Design the right side of a small indoor robot's frame; we need one. Measure x forward from the rear axle, z up from the floor.

- Base plate: 12 mm thick, top at z 90, x −96 to 284, its edge 88 mm from the centre plane. The wheel spacer bears 100 mm out.
- Fixed 20 mm axle at z 100.
- Battery end, lying in the wall: x 154.5 to 231.5, z 100 to 240, its edges rounded to 4 mm. A stop block sits outside, against its lower edge.
- Cross beam end: x 240 to 290, z 254 to 304.
- End board: x −96, z 62 to 186.
- Deck: rises forward at 22°, its underside passing (−82, 220). Two bearers, 20 wide and 25 deep, have their undersides centred on (−30, 214) and (75, 257).
- Wheel sensor: screws 69 and 93 mm from the axle, rearward, 26° above level.
- Heat sink at x 253; cable eyes at x 226, above the battery.

The wall carries half the 56 N battery, half a 20 N payload and about 40 N rearward from the beam.

The battery's end has to lie in the wall while the deck and cross beam pass above it, so the wall becomes a C, open to the front. Solid timber would split along the grain in one of the arms. I use 12 mm plywood, which also fills the space between base plate and spacer.

It is routed, so the inside corners of the battery seat have a 3.5 mm radius. The seat is 79 mm wide, 1 mm clear on each side of the battery, with a 40 mm lip in front and a 12 mm lip behind.

The bearers drop into notches 20.2 mm wide, with their corners relieved so that square timber seats fully. Below the front notch 37 mm of wood remains above the window, ample for loads of a few tens of newtons.

The axle hole is 20.2 mm. A 6 mm hole beside it takes the sensor's lead inside. Screws from the end board and bearers enter pilot holes in the wall's edges, and blind dowel holes locate the base.

The part in FreeCAD (millimetres):

```python
"""Right wall, drawn flat: x forward from the rear axle, y up from the floor, z outward from the wall's inner face."""

import math
import FreeCAD as App
import Part
from FreeCAD import Vector

WHEEL_D = 200
AXLE_Z = WHEEL_D / 2
REAR_AXLE_D = 20
WHEEL_BORE = 20.2
SENSOR, SENSOR_R, SENSOR_ANGLE = (62, 11, 3.5), 81, 154
PLY = 12
THIN_PLY = 9
WALL_REAR, WALL_FRONT, WALL_BOTTOM, WALL_POST_TOP, END_TOP = -96, 268, 62, 140, 186
WINDOW_TIP, ROUTER_R = (40, 195), 3.5
BASE_TOP = AXLE_Z - REAR_AXLE_D / 2
BATTERY, BATTERY_X, BATTERY_Z = (77, 200, 140), 193, 100
BATTERY_REAR, BATTERY_FRONT = BATTERY_X - BATTERY[0] / 2, BATTERY_X + BATTERY[0] / 2
CLEAT_X = 188
CLEAT_PITCH = 24
SINK_X = 253
SINK_Z = 68
SINK_BASE = 3
HEAD_Z = 214
LOWER_T = 40
BEAM, BEAM_REAR = 50, 240
BEAM_Z = HEAD_Z + LOWER_T
BEAM_FRONT = BEAM_REAR + BEAM
BEAM_TOP = BEAM_Z + BEAM
DECK_FOOT, SLOPE = (-111, 259), 22
RAIL = (295, 12, 72)
BEARER, BEARER_S, NOTCH_W = (20, 25), (58, 172), 20.2
TRAY_N, TRAY_S = BEARER[1] - RAIL[2], (12, 215)
TRAY_TOP = TRAY_N + THIN_PLY
PILOT = {2.2: 1.5, 2.5: 1.7, 2.9: 2, 3: 2, 3.5: 2.4, 4: 2.8, 4.2: 2.8}
CLEAR = {2.2: 2.5, 2.5: 2.8, 2.9: 3.2, 3: 3.4, 3.5: 3.8, 4: 4.5, 4.2: 4.5, 5: 5.5, 6: 6.6}
OUT = Vector(0, 0, 1)
BACK = Vector(-1, 0, 0)
SIDES = (-1, 1)


def polar(r, angle, centre=(0, 0)):
    return centre[0] + r * math.cos(math.radians(angle)), centre[1] + r * math.sin(math.radians(angle))


def on_deck(s, n):
    """x and y of a point of the deck."""
    return polar(n, SLOPE + 90, polar(s, SLOPE, DECK_FOOT))


# Like screws: diameter, length, the way their heads face, and the places of their heads
WALL_SCREWS = (3.5, 35, OUT, [Vector(x, BASE_TOP - PLY / 2, PLY) for x in (-66, 46, 134, SINK_X)])
END_SCREWS = (3.5, 35, BACK, [Vector(WALL_REAR - PLY, y, PLY / 2) for y in (108, 166)])
WOOD_DOWEL, WOOD_DOWEL_SEAT = (6, 35), 7
WALL_DOWELS = (*WOOD_DOWEL, OUT, [Vector(x, BASE_TOP - PLY / 2, WOOD_DOWEL_SEAT) for x in (-36, 100)])
STOP_DOWELS = (*WOOD_DOWEL, OUT, [Vector(CLEAT_X + k * CLEAT_PITCH / 2, BASE_TOP - PLY / 2, 2 * PLY) for k in SIDES])
BEAM_SCREWS = (4, 45, OUT, [Vector(BEAM_REAR + at, BEAM_Z + at, PLY) for at in (16, 34)])
DECK_SCREWS = (3.5, 55, Vector(*polar(1, SLOPE + 90), 0), [Vector(*on_deck(s, TRAY_TOP), PLY / 2) for s in BEARER_S])
SENSOR_SCREWS = (2.5, 12, OUT, [Vector(*polar(SENSOR_R + x, SENSOR_ANGLE, (0, AXLE_Z)), PLY + SENSOR[2]) for x in (-12, 12)])
SINK_SCREWS = (2.9, 13, OUT, [Vector(SINK_X, SINK_Z + y, PLY + SINK_BASE) for y in (8, 56)])
EYES = (3, 9, OUT, [Vector(226, y, PLY) for y in (268, 284)])


def pilots(*sets):
    """Pilot holes for the screws."""
    return [Part.makeCylinder(PILOT[d] / 2, length + 0.5, head, way * -1) for d, length, way, heads in sets for head in heads]


def clearances(*sets):
    return [Part.makeCylinder(CLEAR[d] / 2, length + 10, head, way * -1) for d, length, way, heads in sets for head in heads]


def countersinks(*sets):
    cones = [Part.makeCone(d, 0, d, head, way * -1) for d, length, way, heads in sets for head in heads]
    return clearances(*sets) + cones


def dowel_holes(*sets):
    """2 deeper than the dowels at each end, for glue and the drill's point."""
    return [Part.makeCylinder(d / 2, length + 4, head + way * 2, way * -1) for d, length, way, heads in sets for head in heads]


def corner(solid, *points):
    """The upright edges of the wall at these points."""
    middles = [Vector(*point, PLY / 2) for point in points]
    return [e for e in solid.Edges if any(e.CenterOfMass.distanceToPoint(m) < 0.01 for m in middles)]


def notch(s):
    """A notch for a bearer, relieved in the corners."""
    w, r, top = NOTCH_W / 2, ROUTER_R, 2 * BEARER[1]
    profile = Part.Wire([
        Part.LineSegment(Vector(-w, 0, 0), Vector(w, 0, 0)).toShape(),
        Part.Arc(Vector(w, 0, 0), Vector(w + r, r, 0), Vector(w, 2 * r, 0)).toShape(),
        Part.LineSegment(Vector(w, 2 * r, 0), Vector(w, top, 0)).toShape(),
        Part.LineSegment(Vector(w, top, 0), Vector(-w, top, 0)).toShape(),
        Part.LineSegment(Vector(-w, top, 0), Vector(-w, 2 * r, 0)).toShape(),
        Part.Arc(Vector(-w, 2 * r, 0), Vector(-w - r, r, 0), Vector(-w, 0, 0)).toShape(),
    ])
    tool = Part.Face(profile).extrude(Vector(0, 0, PLY + 2))
    tool.Placement = App.Placement(Vector(*on_deck(s, -RAIL[2]), -1), App.Rotation(Vector(0, 0, 1), SLOPE))
    return tool


seat_rear, seat_front = BATTERY_REAR - 1, BATTERY_FRONT + 1
ridge = on_deck((BEAM_TOP - on_deck(0, TRAY_N)[1]) / math.sin(math.radians(SLOPE)), TRAY_N)
seat = [(seat_front, BATTERY_Z), (seat_rear, BATTERY_Z)]
lips = [(WALL_FRONT, WALL_BOTTOM), (WALL_FRONT, WALL_POST_TOP), (seat_front, WALL_POST_TOP), (seat_rear, BATTERY_Z + 12)]
nose = [(BEAM_FRONT, BEAM_Z), (BEAM_FRONT, BEAM_TOP)]

outline = [(WALL_REAR, WALL_BOTTOM), *lips[:3], *seat, lips[3], (seat_rear - 14, BATTERY_Z + 12), WINDOW_TIP, (seat_rear, BEAM_Z), *nose, ridge, on_deck(TRAY_S[0], TRAY_N), (WALL_REAR, END_TOP)]
wall = Part.Face(Part.makePolygon([Vector(*point, 0) for point in outline + outline[:1]])).extrude(Vector(0, 0, PLY))
wall = wall.makeFillet(ROUTER_R, corner(wall, *seat, *lips, (seat_rear - 14, BATTERY_Z + 12)))
wall = wall.makeFillet(10, corner(wall, WINDOW_TIP))
wall = wall.makeFillet(6, corner(wall, *nose))

for s in BEARER_S:
    wall = wall.cut(notch(s))

wall = wall.cut(Part.makeCylinder(WHEEL_BORE / 2, PLY + 2, Vector(0, AXLE_Z, -1)))
lead = polar(SENSOR_R - SENSOR[0] / 2 - 8, SENSOR_ANGLE, (0, AXLE_Z))  # the wheel sensor's lead
wall = wall.cut(Part.makeCylinder(3, PLY + 2, Vector(*lead, -1)))

holes = countersinks(WALL_SCREWS, BEAM_SCREWS)
holes += dowel_holes(WALL_DOWELS, STOP_DOWELS)
holes += pilots(END_SCREWS, DECK_SCREWS, SENSOR_SCREWS, SINK_SCREWS, EYES)
for hole in holes:
    wall = wall.cut(hole)

result = wall
Part.show(result)
```
